- A rub strip round the sheet-metal end of a robot's brush head. It takes the scrapes when the head touches a parapet or the roof.
- The hood's outside, from its open rear edge: 124.2 mm deep and 145.3 mm high, with a 45-degree bevel of 38.9 mm at the top front. All bends have a 6.8 mm outer radius.
- Screw heads on its top and underside stand up to 2.2 mm proud and must be spared.
- A lane 65 mm wide round the hood is free of screws and slots.
- Sun, rain and detergent. It should be easy to see.
- 120 a year; no holes may be added to the hood.

To spare the screw heads, the strip must stand further out than they do. At 2.5 mm thick it clears the 2.2 mm heads by 0.3 mm and touches first on a flat surface.

ASA stands up to sun and can be blue right through, so a scratch doesn't show bare metal as it would through paint. A flat strip is bent hot over a form of the hood, which needs no closed mould for 120 pieces a year.

It follows the top, bevel, front and underside in one piece. The inner radius is 6.8 mm, the same as the hood's outside, so it lies flat against the metal and can be bonded over its whole area without holes. A width of 27 mm gives the glue a good area and leaves room in the lane to place it.

The part in CadQuery (millimetres):

```python
"""Band.

X runs along the brush and Z up. The hood's open rear edge lies at y = -86 and faces +Y; its underside lies at z = 2.5."""

import math
import cadquery as cq

SHEET = 1.9
PLAY = 0.3  # where coated sheet nests; the powder coat takes up most of it
HOOD_Y = -208
BAND, HOOD_BEND = 2.5, 3
HOOD_LOW = BAND + SHEET
BRUSH_AT = (-132, 75)
HOOD_TOP = 2 * BRUSH_AT[1] - HOOD_LOW
HOOD_KNEE, HOOD_REAR = 108, -86
BAND_X = (376, 403)


def hood_path(grow, play=0):
    """The outer face of the brush head's middle hood, grown outward. The end hood, which wears the strip, nests over it: it lies against the middle hood's underside, and has play at the top and the front.
    Grown by SHEET, with play, the path is the end hood's outside; grown by BAND more, it is the strip's."""
    top, knee = HOOD_TOP + grow + play, HOOD_KNEE + (grow + play) * math.tan(math.pi / 8)
    front = HOOD_Y - grow - play
    return [(HOOD_REAR, top), (front + top - knee, top), (front, knee), (front, HOOD_LOW - grow), (HOOD_REAR, HOOD_LOW - grow)]


def hood_block(grow, r):
    """The full block inside a hood path, as long as the strip is wide, with its bends rounded."""
    return (
        cq.Workplane("YZ")
        .polyline(hood_path(grow, PLAY))
        .close()
        .extrude(BAND_X[1] - BAND_X[0])
        .edges("|X and (not >Y)")
        .fillet(r)
    )


def make_band():
    bend = HOOD_BEND + 2 * SHEET
    return hood_block(SHEET + BAND, bend + BAND).cut(hood_block(SHEET, bend))


result = make_band()
```
